Between the roof and the bin of a hotel robot a violet glow shows that it is at work. Two boards with blue lamps, 16 × 70 mm, hang under the head plate at x 150, y ±55 (x forward from the wheel axle, y left), with their lamps about 7 mm below the plate. The part covers them from beneath and spreads their light. A trim panel, whose underside is 13 mm below the plate, ends at x 76 and has a notch forward to x 160, 136 mm to each side, which must be hidden. The bin's top is 28 mm below the plate. Screws come down through the plate at x 12 and 125, y ±118. It gets only its own weight and a cleaning cloth. 2,000 a year.

The part must pass light, hide an opening and take screws without cracking, which suits polycarbonate. It is injection moulded in a violet tint; the shade that this gives with blue lamps is to be tested.

It is a shallow tray, 186 mm long and 296 mm wide, with R30 corners and a 2.5 mm wall. Its rim lies against the trim panel's underside and overlaps the notch by 12 mm at the sides and 16 mm in front. The floor is 26 mm below the plate, which leaves about 2 mm to the bin and puts the lamps about 16 mm from the inner face, room for the light to spread.

The sides lean by 4°, so the tray leaves its mould easily. Four 9 mm bosses with 3 mm holes rise from the floor to the plate and take thread-forming screws from above, so none shows from outside. Polycarbonate can crack slowly round such a screw: a 3.5 mm screw wants a boss of about 2.5 × 3.5 = 8.8 mm and a hole of 0.85 × 3.5 = 3.0 mm. A 7 mm boss with a 2.9 mm hole, which does for ABS blends, would be 1.8 mm too slim and 0.1 mm too tight. The bosses' walls, a little over 3 mm, are thicker than the floor and may leave sink marks in its underside, where the bin hides them. The sprue is in the floor, which faces the bin.

CAD program (build123d, mm):

```python
"""Light diffuser.

x runs forward from the wheel axle and y left; z runs up from the floor, and the head plate's underside is at z 757.
"""

import functools
import math
from build123d import *

BOSS_D, PILOT_D, BOSS_DRAFT = 9, 3, 0.6  # bosses for 3.5 thread-forming screws in polycarbonate
INSERT_Z = 744
DIFFUSER_X, DIFFUSER_HALF, DIFFUSER_Z = (-10, 176), 148, 731
TOP_Z = 757
DIFFUSER_SCREWS = [(x, s * 118) for x in (12, 125) for s in (1, -1)]


def tan(degrees):
    return math.tan(math.radians(degrees))


def box_points(x0, x1, y0, y1):
    return [(x0, y0), (x1, y0), (x1, y1), (x0, y1)]


def outline(points, radii=0, inset=0):
    """An anticlockwise polygon with rounded corners, moved inward by inset."""
    points = [Vector(*p) for p in points]
    radii = radii if isinstance(radii, (list, tuple)) else [radii] * len(points)
    corners = []
    for before, here, after, radius in zip(points[-1:] + points, points, points[1:] + points[:1], radii):
        a, b = (here - before).normalized(), (after - here).normalized()
        turn = math.atan2(a.cross(b).Z, a.dot(b))
        inward = Vector(-a.Y - b.Y, a.X + b.X).normalized()
        here += inward * (inset / math.cos(turn / 2))
        radius = radius and max(radius - inset * math.copysign(1, turn), 0.8)
        reach = radius * math.tan(abs(turn) / 2)
        corners.append((here - a * reach, here + inward * math.copysign(radius / math.cos(turn / 2) - radius, turn), here + b * reach))
    edges = []
    for (start, middle, end), following in zip(corners, corners[1:] + corners[:1]):
        if (end - start).length > 1e-6:
            edges.append(Edge.make_three_point_arc(start, middle, end))
        edges.append(Edge.make_line(end, following[0]))
    return Face(Wire(edges))


def stack(levels, plane=Plane.XY):
    """A ruled loft through (height, outline) pairs."""
    return Solid.make_loft([plane.offset(height) * face.outer_wire() for height, face in levels], ruled=True)


def tapered(points, radii, z0, z1, draft, inset=0, plane=Plane.XY):
    """A prism that narrows from z0 to z1 by the draft."""
    return stack([(z0, outline(points, radii, inset)), (z1, outline(points, radii, inset + abs(z1 - z0) * tan(draft)))], plane)


def pegs(spots, d, z0, z1, draft=0, plane=Plane.XY):
    """Round bosses or holes of diameter d at z0, which widen toward z1 by the draft."""
    height, way = abs(z1 - z0), plane.z_dir * math.copysign(1, z1 - z0)
    roots = [Plane(plane.from_local_coords((*spot, z0)), z_dir=way) for spot in spots]
    return [Solid.make_cone(d / 2, d / 2 + height * tan(draft), height, root) if draft else Solid.make_cylinder(d / 2, height, root) for root in roots]


DIFFUSER_WALL = 2.5


def diffuser_form(t):
    return tapered(box_points(*DIFFUSER_X, -DIFFUSER_HALF, DIFFUSER_HALF), 30, INSERT_Z + t, DIFFUSER_Z + t, 4, t)


@functools.cache
def make_light_diffuser():
    with BuildPart() as diffuser:
        add(diffuser_form(0))
        add(diffuser_form(DIFFUSER_WALL), mode=Mode.SUBTRACT)
        add(pegs(DIFFUSER_SCREWS, BOSS_D, TOP_Z, DIFFUSER_Z + 1, BOSS_DRAFT))
        add(pegs(DIFFUSER_SCREWS, PILOT_D, TOP_Z, DIFFUSER_Z + DIFFUSER_WALL), mode=Mode.SUBTRACT)
    return diffuser.part


result = make_light_diffuser()
```
